Two of these sit end to end on a servo motor's shaft and carry the magnets. Sizes are from the shaft's axis.
- Shaft: steel, ground seat 22.04 mm; the pair fills 45 mm of its length.
- Magnets: four to each yoke, equally spaced arcs of 78°, inner radius 17.55, about 4 thick and 22.2 long, bonded on. They need to be located while the glue cures.
- The second yoke is pressed on turned by 7.5° from the first, so the press tool needs a hold on it.
- It carries the magnets' flux: about 0.9 T over half a pole, 15.3 mm of arc.
- 4.8 N m each at peak, 4500 r/min, 115 °C.
- 24,000 a year.

The part is a steel tube with something to space the magnets. Turned from bar it would need milling for the spacers. Pressed from iron powder and sintered, it gets them free, and 24,000 a year pays for the press tool. Only the bore is machined afterwards.

Four ribs 1.2 high stand in the 12 degree gaps between magnets, each a little narrower than its gap for glue. They locate the magnets, and the press tool grips them to set the 7.5 degrees.

The outside is 35, which leaves 0.05 for glue. The bore is 22, so the seat presses with 0.04, and one end has a 0.5 lead-in. The wall is 6.5, too thin for the flux alone (0.9 × 15.3 / 6.5 = 2.1 T), but the steel shaft inside shares it. The torque loads the glue with only about 0.13 MPa. Each yoke is 22.5 long.

The part in CadQuery (millimetres):

```python
"""Rotor yoke."""

import math
import cadquery as cq

LEAD_IN = 0.5
SHEET, SHEETS = 0.5, 90
CORE_LENGTH = SHEET * SHEETS
YOKE_BORE = 22
YOKE_D = 35
YOKE_RIB = 1.2
ROWS = 2  # like yokes, each with its ring of magnets
YOKE_LENGTH = CORE_LENGTH / ROWS
POLES = 4
MAGNET_ARC = 78
BOND = 0.05


def polar(radius, angle):
    return radius * math.cos(math.radians(angle)), radius * math.sin(math.radians(angle))


def yoke_outline():
    """A round seat with a rib between each two magnets; their flanks leave room for the glue."""
    half = 180 / POLES - MAGNET_ARC / 2 - math.degrees(2 * BOND / YOKE_D)
    seat, top = YOKE_D / 2, YOKE_D / 2 + YOKE_RIB
    outline = cq.Workplane("XY").moveTo(*polar(seat, half - 180 / POLES))
    for pole in range(POLES):
        rib = (pole + 0.5) * 360 / POLES
        outline = (
            outline.threePointArc(polar(seat, rib - 180 / POLES), polar(seat, rib - half))
            .lineTo(*polar(top, rib - half))
            .threePointArc(polar(top, rib), polar(top, rib + half))
            .lineTo(*polar(seat, rib + half))
        )
    return outline.close()


yoke = (
    yoke_outline()
    .extrude(YOKE_LENGTH)
    .faces(">Z")
    .workplane(origin=(0, 0, YOKE_LENGTH))
    .hole(YOKE_BORE)
    .faces(">Z")
    .edges(cq.selectors.RadiusNthSelector(0))
    .chamfer(LEAD_IN)
)

result = yoke
```
